Under the carbon top arm of a running foot, an M8 × 18 bolt head, 13 mm across flats, pulls upward with 17 kN, at most 22. This part passes the pull to a steel sleeve in the arm, whose lower face is a ring from 8.4 to 15.8 mm across, 0.05 mm inside the arm's surface. It must also press lightly on the laminate round the sleeve's 16.5 mm hole. The bolt's mating thread starts 4.5 mm above the arm's underside and needs at least 10 mm of engagement. The place is wet and gritty, and 1,000 pieces a year are required.

Thread engagement limits the thickness to 18 − 4.5 − 10 = 3.5 mm, and I take 3. A diameter of 20 mm covers the sleeve and leaves a ring 1.75 mm wide on the laminate, enough to nip it by 0.05 mm before the washer lands on steel.

The bolt head decides the material. Its bearing ring is at most π/4 × (13² − 9.2²) = 66 mm², so it presses with at least 257 MPa, and 332 with the tightest bolt. Soft stainless would be dented and lose preload. The washer is turned from 420 stainless and hardened.

The 8.4 mm hole is a close fit on the bolt. Its 0.4 mm countersink faces the head and clears the fillet there. The outer edge on the same side is chamfered 0.4 mm.

The part in build123d (millimetres):

```python
"""Washer. z = 0 is the face on the bolt head, and z points up; the arm's underside lies at z = 3."""

from build123d import *

BOLT_HOLE = 8.4  # ISO 273 fine
WASHER_D, WASHER_T, WASHER_EDGE = 20, 3, 0.4

# Hardened. It squeezes the bare laminate round the sleeve by 0.05 (40 MPa), and then seats on the sleeve
with BuildPart() as washer:
    with BuildSketch():
        Circle(WASHER_D / 2)
    extrude(amount=WASHER_T)
    chamfer(washer.edges().sort_by(Axis.Z)[0], WASHER_EDGE)
    with Locations(Plane.XY.reverse()):
        CounterSinkHole(BOLT_HOLE / 2, BOLT_HOLE / 2 + WASHER_EDGE, counter_sink_angle=90)  # clears the bolt's fillet

result = washer.part
```
